The sweeping brush's gearbox on a robot vacuum's left side needs a top that carries the motor, gear shafts and an infrared board. From the brush axis at the case's rim (x rearward, y inward, z up), the case's inside is a taut line round radii of 15.6, 15.4, 12 and 11.6 mm at (0, 0), (-9.0, 17.0), (4.8, 28.5) and (17.1, 22.0): an acetal output gear with a 4.2 mm bore, its hub 0.3 mm below the rim; two gears starting 0.4 and 2 mm below it, on 2 mm pins loose in the case floor; and a 32 mm motor with a 6.4 mm pilot and two M2.5 holes 17 mm apart. Screws of 2.9 mm lie at (22, -4), (-27.5, 26) and (11, 46), the board, 1.6 mm thick under a hood's 1.4 mm tab, at z 10.4 over the brush axis, its screw hole midway between 2 mm holes 12 mm apart at -42.5° to x; a jam gives 0.12 N m; 50,000 a year.

The output gear has to turn on this part, so the material comes first: nylon runs well against acetal, and one PA6 moulding replaces a separate upper bearing.

- A 4 mm spigot, 4.5 mm long, enters the gear's bore and steadies its top. A jam loads the teeth with 0.12 / 0.0144 = 8.3 N.
- The gear pins are pressed in here, as the case holds them loosely. Each seat is about 3 mm deep. One gains its depth from a boss above the 2 mm plate, the other from a boss 1.8 mm long below it, which also sets its gear's height.
- The motor stands on the plate, centred by a 6.5 mm hole, with its screws put in from below.
- A shallow lip lines the lid up in the case. It is left out over the output gear's teeth and at the motor screws' heads.
- The board's post rises straight above the spigot. Two 1.8 mm pegs keep the board from turning.

The model, in CadQuery:

```python
"""Left brush lid. The origin is on the floor under the robot's middle; the brush axis meets the case's rim at (-87, -95, 31.6). The lid is drawn for the right side, then mirrored."""

import math
import cadquery as cq

THIN = 1.8
DRAFT = 0.6
SMALL_PILOT = 1.7
LARGE_HOLE = 3.2
BOARD = 1.6
STAGE_1 = (0.5, 12, 44)
STAGE_2 = (0.6, 12, 48)
BRUSH_STAGE = (0.8, 12, 36)
SHIFT = 0.3
GEAR_ROOM = 10.3
GEAR_PIN = 2
CASE_WALL = 2
PIN_SEAT, DEEP_SEAT = 0.9, 2.9  # the gears' pins are pressed in on the motor's side, and end in blind seats
LEAD_IN = 0.3
MOTOR_HOLES, MOTOR_PILOT = 17, 6.4


def centres(stage):
    return stage[0] * (stage[1] + stage[2]) / 2


def toward(point, distance, angle):
    return point[0] + distance * math.cos(math.radians(angle)), point[1] + distance * math.sin(math.radians(angle))


def train(output, stages, angles):
    """The axes of a gear train, from the output back to the motor."""
    axes = [output]
    for stage, angle in zip(stages, angles):
        axes.append(toward(axes[-1], centres(stage), angle))
    return axes


BRUSH = (-87, 95)
BRUSH_STAGES, BRUSH_ANGLES = (BRUSH_STAGE, STAGE_2, STAGE_1), (242, 320, 28)
BRUSH_AXES = train(BRUSH, BRUSH_STAGES, BRUSH_ANGLES)
BRUSH_MOTOR = BRUSH_AXES[3]
BRUSH_MOTOR_TURN = 115
BRUSH_ROOM = (15.6, 15.4, 12, 11.6)
BRUSH_FLOOR = 21.3
BRUSH_LID = BRUSH_FLOOR + GEAR_ROOM
BRUSH_SCREWS = [(-65, 99), (-114.5, 69), (-76, 49)]
IR_Z, IR_PEG = 42, 6
IR_TAB = 1.4


def discs(d, points, start, end):
    return cq.Workplane("XY", origin=(0, 0, start)).pushPoints(points).circle(d / 2).extrude(end - start)


def hull(points, radii, start, end):
    """A plate with a taut line round circles."""
    circles, ring = list(zip(points, radii)), []
    for angle in range(360):
        outer = max(circles, key=lambda c: c[0][0] * math.cos(math.radians(angle)) + c[0][1] * math.sin(math.radians(angle)) + c[1])
        ring += [outer] * (not ring or ring[-1] != outer)
    ring = ring[:-1] if ring[0] == ring[-1] else ring
    leaves = [math.degrees(math.atan2(q[1] - p[1], q[0] - p[0]) - math.acos((r - s) / math.dist(p, q))) for (p, r), (q, s) in zip(ring, ring[1:] + ring[:1])]
    arcs = []
    for (centre, r), come, go in zip(ring, leaves[-1:] + leaves, leaves):
        arcs.append((toward(centre, r, come), toward(centre, r, come + (go - come) % 360 / 2), toward(centre, r, go)))
    outline = cq.Workplane("XY", origin=(0, 0, start)).moveTo(*arcs[0][0]).threePointArc(*arcs[0][1:])
    for first, middle, last in arcs[1:]:
        outline = outline.lineTo(*first).threePointArc(middle, last)
    return outline.close().extrude(end - start)


def motor_screws(centre, pitch, angle):
    return [toward(centre, pitch / 2, angle + turn) for turn in (0, 180)]


def brush_case_shape(grow, start, end):
    return hull(BRUSH_AXES, [r + grow for r in BRUSH_ROOM], start, end)


def brush_flange(start, end):
    flange = brush_case_shape(THIN, start, end)
    for at, axis in zip(BRUSH_SCREWS, BRUSH_AXES):
        flange = flange.union(hull([at, axis], [3.4, 6], start, end))
    return flange


def brush_lip(start, end):
    """It is left out round the brush's wheel, so that the wheel's end thrust goes through its hub, and at the motor's screws."""
    tip_room = BRUSH_STAGE[0] * (BRUSH_STAGE[2] + 2 - 2 * SHIFT) + 6
    return (
        brush_case_shape(-0.1, start, end)
        .cut(brush_case_shape(-1.3, start, end))
        .cut(discs(tip_room, [BRUSH], start, end))
        .cut(discs(7, motor_screws(BRUSH_MOTOR, MOTOR_HOLES, BRUSH_MOTOR_TURN), start, end))
    )


def infrared_post(top):
    """A round post with a rib across it, wider toward the lid, and two pegs for the board."""
    height = IR_Z - top
    grow = height * math.tan(math.radians(DRAFT))
    outward = cq.Vector(*BRUSH, 0)
    rib = (
        cq.Workplane(cq.Plane((*BRUSH, top), outward, (0, 0, 1)))
        .rect(2 + 2 * grow, 2 * (IR_PEG + 1.2) + 2 * grow)
        .extrude(height, taper=DRAFT)
    )
    pegs = (
        cq.Workplane(cq.Plane((*BRUSH, IR_Z), outward, (0, 0, 1)))
        .pushPoints([(0, IR_PEG), (0, -IR_PEG)])
        .circle(0.9)
        .extrude(BOARD + IR_TAB)
    )
    return rib.union(cq.Solid.makeCone(2.6 + grow, 2.6, height, cq.Vector(*BRUSH, top))).union(pegs)


def make_right_brush_lid():
    """It carries the motor and the outer infrared board."""
    top = BRUSH_LID + CASE_WALL
    lid = (
        brush_flange(BRUSH_LID, top)
        .union(brush_lip(BRUSH_LID, BRUSH_LID - 0.45))
        .union(discs(4, [BRUSH], BRUSH_LID, BRUSH_LID - 4.5))
        .union(discs(4.6, [BRUSH_AXES[2]], BRUSH_LID, BRUSH_LID - 1.8))
        .union(discs(4.6, [BRUSH_AXES[1]], BRUSH_LID, BRUSH_LID - 0.2))
        .union(infrared_post(top))
        .union(discs(5, [BRUSH_AXES[1]], top, BRUSH_LID + DEEP_SEAT + 1.1))
    )

    # a cored hole for a thread-forming screw, from its mouth
    depth, pilot = IR_Z - BRUSH_LID, (SMALL_PILOT + 0.1) / 2
    lid = lid.cut(cq.Solid.makeCone(pilot, pilot - depth * math.tan(math.radians(DRAFT)), depth, cq.Vector(*BRUSH, IR_Z), cq.Vector(0, 0, -1)))

    # the pins' seats, with a lead-in
    pin = GEAR_PIN - 0.03
    for at, boss, seat in zip(BRUSH_AXES[1:], (0.2, 1.8), (DEEP_SEAT, PIN_SEAT)):
        mouth = BRUSH_LID - boss
        lid = lid.cut(discs(pin, [at], mouth, BRUSH_LID + seat))
        lid = lid.cut(cq.Solid.makeCone(pin / 2 + LEAD_IN, pin / 2, LEAD_IN, cq.Vector(*at, mouth)))

    return (
        lid.cut(discs(MOTOR_PILOT + 0.1, [BRUSH_MOTOR], BRUSH_LID - 1, top))
        .cut(discs(2.8, motor_screws(BRUSH_MOTOR, MOTOR_HOLES, BRUSH_MOTOR_TURN), BRUSH_LID - 1, top))
        .cut(discs(LARGE_HOLE, BRUSH_SCREWS, BRUSH_LID, top))
    )


right = make_right_brush_lid()

result = right.mirror("XZ")
```
